A dividing head has a locating pin with a rack, which a hand lever must push in and out. This part joins lever and rack. Datum: the housing's middle plane, measured toward the lever.

- Housing bore: 10 mm from the face at 46 mm down to −6.5 mm, then 6 mm down to −15 mm. The part goes in from the lever side.
- Rack: module 0.7, 20°, centred at 0, its pitch line 4.13 mm from the bore's axis. Travel 8 mm.
- A screw with a 4 mm dog point, at 20 mm, reaches to 4.05 mm from the axis and must keep the part in.
- A disc spring, 20 × 10.2 mm, lies on the housing's face and is to be held at 0.85 mm height for friction.
- Lever: 8 mm knurled shank, 11 mm deep; up to 100 N on its knob, 41.5 mm from the axis.
- 2,000 a year.

The teeth have to pass down a 10 mm bore, so their tips must stay below that size. Eleven teeth of module 0.7 give 9.38 mm over the tips. So few teeth would be undercut, so the profile is shifted by 0.4 module. The addendum is cut to 0.8 module, which leaves a land on the hardened tips.

It is turned from 16MnCr5, hobbed, case hardened and ground on its bearing diameters. A 6.3 mm neck beside the teeth lets the hob run out. At 4.15 N m it sees 16 × 4,150/(π × 6.3³) = 85 MPa in shear.

A 5.97 mm pilot beyond the teeth supports them on both sides. The groove is 4.1 mm wide for the 4 mm dog point, so the shaft turns but stays in. The 20 mm boss starts 0.85 mm off the housing and holds the disc spring pressed. Its cross hole takes the lever. Full travel needs 8/3.85 rad, or 119°.

CAD program (build123d, mm):

```python
"""Pin pinion."""

from math import acos, cos, degrees, pi, radians, sin, tan
from build123d import *

CUT = Mode.SUBTRACT
UP, DOWN = (Align.CENTER, Align.CENTER, Align.MIN), (Align.CENTER, Align.CENTER, Align.MAX)
ALONG = Rot(0, 90, 0)  # turns Z to point along +X
FIT = 0.03


def polar(radius, angle):
    return radius * cos(radians(angle)), radius * sin(radians(angle))


def radial(radius, angle, z=0):
    """A place on a rim about Z, facing outward."""
    return Rot(0, 0, angle) * Pos(radius, 0, z) * ALONG


BODY_W = 92
SIDE = BODY_W / 2
RACK_MODULE = 0.7
PINION_TEETH = 11
PINION_SHIFT = 0.4
PINION_W = 10
PINION_D = 10
PINION_NECK = 14
PINION_R = RACK_MODULE * PINION_TEETH / 2
PINION_ADDENDUM = 0.8  # in modules: stub teeth leave a land on the hardened tips
PINION_PILOT_D = 6
PINION_END = -13
KEEPER_Y, KEEPER_W, KEEPER_D = 20, 4.1, 7.5  # a set screw's dog point in this groove keeps the pinion in
BOSS_D = 20
BOSS_L = 18
LEVER_IN = 7
DISC_FITTED = 0.85
LEVER_D = 8
LEVER_SEAT = 11
LEVER_HOLE = LEVER_D, LEVER_SEAT + 1.5
PINION_BOSS = SIDE + DISC_FITTED
PINION_LEVER = radial(BOSS_D / 2, 174, PINION_BOSS + BOSS_L - LEVER_IN)
BACKLASH = 0.12


def steps(start, *lengths, mode=Mode.ADD):
    """Diameters along Z from start, each as (diameter, where it ends)."""
    for d, end in lengths:
        with Locations((0, 0, start)):
            Cylinder(d / 2, end - start, align=UP, mode=mode)
        start = end


def rims(part, *corners):
    """The circular edges about Z at these (diameter, z)."""
    circles = part.edges().filter_by(GeomType.CIRCLE)
    return [e for e in circles for d, z in corners if abs(e.radius - d / 2) + (e.arc_center - Vector(0, 0, z)).length < 1e-3]


def drilled(places, d, depth):
    with Locations(*places):
        Cylinder(d / 2, depth, align=DOWN, mode=CUT)
        Cylinder(d / 2, 0.5, align=UP, mode=CUT)


def tooth_gap(module, teeth, backlash, shift=0):
    """The gap between two involute teeth, lying on +X."""
    def involute(a):
        return tan(a) - a

    def point(r, side):
        half = (pi * module / 2 - 2 * shift * module * tan(alpha) + backlash) / (2 * pitch) + involute(acos(min(1, pitch * cos(alpha) / r))) - involute(alpha)
        return polar(r, side * degrees(half))

    alpha, pitch = radians(20), module * teeth / 2
    root, tip = pitch - (1.25 - shift) * module, pitch + (1.1 + shift) * module
    low = root + 0.35 * module
    with BuildSketch() as gap:
        with BuildLine():
            for side in (-1, 1):
                ThreePointArc(point(low, side), point((low + tip) / 2, side), point(tip, side))
            ThreePointArc(point(low, -1), (root, 0), point(low, 1))
            Polyline(point(tip, -1), (tip + module, 0), point(tip, 1))
        make_face()
    return gap.face()


shaft, tip, root = PINION_D - FIT, *(2 * PINION_R + 2 * RACK_MODULE * (PINION_SHIFT + k) for k in (PINION_ADDENDUM, -1.4))
with BuildPart() as pinion:
    steps(PINION_END, (PINION_PILOT_D - FIT, -PINION_W / 2), (tip, PINION_W / 2), (root, PINION_NECK), (shaft, KEEPER_Y - KEEPER_W / 2),
          (KEEPER_D, KEEPER_Y + KEEPER_W / 2), (shaft, PINION_BOSS), (BOSS_D, PINION_BOSS + BOSS_L))
    chamfer(rims(pinion, (PINION_PILOT_D - FIT, PINION_END)), 0.5)
    chamfer(rims(pinion, (BOSS_D, PINION_BOSS + BOSS_L)), 1)
    with BuildSketch(), PolarLocations(0, PINION_TEETH, 90 + 180 / PINION_TEETH):
        add(tooth_gap(RACK_MODULE, PINION_TEETH, BACKLASH, PINION_SHIFT))
    extrude(amount=PINION_W / 2, both=True, mode=CUT)
    drilled([PINION_LEVER], *LEVER_HOLE)

result = pinion.part
```
